Exhaust gas leaves a fermenter up an 8 mm steel tube, and this shell leads cooling water at up to 0.5 bar round it, so that moisture runs back. The tube is free for 155 mm above its gland, and the drive's flange comes within 14.7 mm of its axis on the side at 0°; caps with spigots 12 mm across and 2 mm long close the shell's ends, and from the upper spigot two wires, 2 mm thick and 80 mm long, run down the tube at 150° and 330° and part the water. Near the top the water enters by a stub at 195° and leaves by one at 110°, a plug sits at 275°, all three have 4.9 mm spigots and are welded on, as the caps are, and 200 shells a year must bear steam at 121 °C.

This is a length of 14 × 0.9 mm tube, sawn and drilled. Its 12.2 mm bore takes the caps' spigots and leaves 2.1 mm round the exhaust tube, just enough for the 2 mm wires. What slips past them is a small loss. I use 316L, like the tube it is welded to through the caps.

The water has to go down one side of the wires and up the other. Two spigots of 2 mm, the 80 mm wires and 10 mm for the turn below them make the length 94 mm. Inside a 6 mm gas passage that cools π × 6 × 90 = 1,700 mm². How well this dries the gas is to be tested.

Three 5 mm holes take the stubs and the plug. Inlet and plug are 85 mm up, the outlet 78 mm.

The wall is ample: 0.05 × 12.2 / (2 × 0.9) = 0.3 MPa. At 14 mm across, the shell stays 7.7 mm clear of the drive.

CAD program (build123d, mm):

```python
"""Condenser shell."""

from build123d import *

UP = (Align.CENTER, Align.CENTER, Align.MIN)
CUT = Mode.SUBTRACT
SHELL_D = 14
SHELL_WALL = 0.9
SHELL_L = 94
STUB_HOLE = 5
STUBS = ((195, 85), (110, 78), (275, 85))  # water in, water out, plug: angle, height on the shell


def rod(d, z0, z1, mode=Mode.ADD):
    with Locations((0, 0, z0)):
        Cylinder(d / 2, z1 - z0, align=UP, mode=mode)


def bore(d, z0, z1):
    rod(d, z0, z1, CUT)


def radial(angle, z, r=0):
    """A place on a round piece's side, with z pointing outward and y up."""
    return Rot(0, 0, angle) * Plane((r, 0, z), (0, 1, 0), (1, 0, 0)).location


def sleeve(d, hole, length):
    with BuildPart() as piece:
        rod(d, 0, length)
        bore(hole, 0, length)
    return piece.part


with BuildPart() as shell:
    add(sleeve(SHELL_D, SHELL_D - 2 * SHELL_WALL, SHELL_L))
    with Locations(*[radial(*s) for s in STUBS]):
        bore(STUB_HOLE, 0, SHELL_D)

result = shell.part
```
